Two load wheels run one behind the other at the end of a stacker's leg, between a pair of rocking side plates. Please design the plate. The datum is its pivot, 48 mm above the floor.

- The pivot pin is 25 mm, in a bush of 28 mm outside diameter.
- The wheels are 85 mm in diameter. Their 20 mm axles sit 62.5 mm before and behind the pivot and 5.5 mm below it.
- The leg's flat end stands 117 mm ahead of the pivot, from 23 mm below it to 32 mm above.
- Between the wheel's washer and the leg's cheek there are 13 mm, of which the axle's end and circlip need 5.

The pair must let the wheels differ by 5 mm in height. It must stop before a wheel's top rises past 90 mm above the floor, where the pallet lies. One plate carries 4 kN at the pivot, or 8 kN on a bad floor. The yearly need is 600.

I let a dowel stop the plate. It is 12 mm thick, stands 12 mm in from the leg's cheek and enters a 22 mm hole in the plate, 90 mm ahead of the pivot and level with it. It stops the plate after 3.2° either way, with the wheels 6.9 mm apart in height and the higher one's top at 88.5 mm. The plate's square tail, 40 mm high, could be the stop instead if it ended 1.2 mm short of the leg. But its corner would bear only 11 mm above or below the pivot, so a wheel that carries the plate's 4 kN alone would press it on the leg with up to 23 kN, and each 0.1 mm of crushing or weld tolerance would let that wheel rise about 0.6 mm, past the 90. On the dowel the same wheel presses with 2.8 kN, and 0.1 mm there lets it rise only 0.07 mm, so the hole can stay as the laser cuts it. The tail ends 3.2 mm short of the leg and is still 2 mm clear of it when the dowel stops the plate.

I ask the designer of the leg's cheeks for a 12 mm hole through each, 90 mm ahead of the pivot's hole and level with it, reamed for a drive fit. The cheek is 20 mm thick, so the dowel is 32 mm long. It is hardened, and goes in from outside once the wheels hang on their pivot pin. A thread in its outer end lets it be drawn again when the wheels are changed.

The plate is 8 mm S355, laser-cut, which fills the 13 mm less the 5 for the circlip. At the pivot it is 47 mm high with a 28 mm hole, so at least 9 mm remains above and below. In the bad case one axle puts 4 kN on a 62.5 mm lever, and 250 N m there gives about 108 MPa. Against the stop dowel one wheel carries all 8 kN, which doubles that to about 215 MPa, still under the 355 at which the steel yields.

The bush seat and both axle holes are finished in one clamping after cutting, so that the axles stay parallel in a pair. The rear corners are rounded to 16 mm. The faces are plain, so one piece serves either side.

The model, in FreeCAD:

```python
"""Rocker. A dowel in the leg's cheek enters its front hole and limits the rocking."""

import FreeCAD as App
import Part
from FreeCAD import Vector


def grid(xs, ys):
    return [(x, y) for x in xs for y in ys]


def both(size, about=0):
    return (about + size, about - size)


AXLE_Y = 1585
TANDEM = 125
LOAD_D = 85
LEG_END = 1468
PIVOT_Z = 48
PIVOT_BUSH = 28
ROCKER_T = 8
ROCKER_TAIL = 20
ROCKER_GAP = 3.2  # the tail never meets the leg
ROCKER_STOP = (90, 22)  # reach and diameter of the hole round the 12 mm stop dowel
LOAD_BEARING = (20, 47, 14)  # 6204


def outline(*corners):
    """A plate with a closed outline; a corner's third number is its radius."""
    points = [Vector(corner[0], corner[1], 0) for corner in corners]
    plate = Part.Face(Part.makePolygon(points + points[:1])).extrude(Vector(0, 0, ROCKER_T))
    for x, y, radius in (corner for corner in corners if len(corner) > 2):
        middle = Vector(x, y, ROCKER_T / 2)
        plate = plate.makeFillet(radius, [e for e in plate.Edges if e.CenterOfMass.distanceToPoint(middle) < 0.01])
    return plate


def holes(places, diameter):
    return [Part.makeCylinder(diameter / 2, ROCKER_T, Vector(x, y, 0)) for x, y in places]


ROCKER_REACH = AXLE_Y - LEG_END - ROCKER_GAP

drop, nose = LOAD_D / 2 - PIVOT_Z, TANDEM / 2 + 20
rocker = outline((-ROCKER_REACH, -ROCKER_TAIL), (-TANDEM / 2, -23), (nose, -23, 16), (nose, 14, 16), (0, 24, 40), (-ROCKER_REACH, ROCKER_TAIL))
rocker = rocker.cut(
    holes([(0, 0)], PIVOT_BUSH)
    + holes([(-ROCKER_STOP[0], 0)], ROCKER_STOP[1])
    + holes(grid(both(TANDEM / 2), (drop,)), LOAD_BEARING[0])
)

result = rocker
Part.show(result)
```
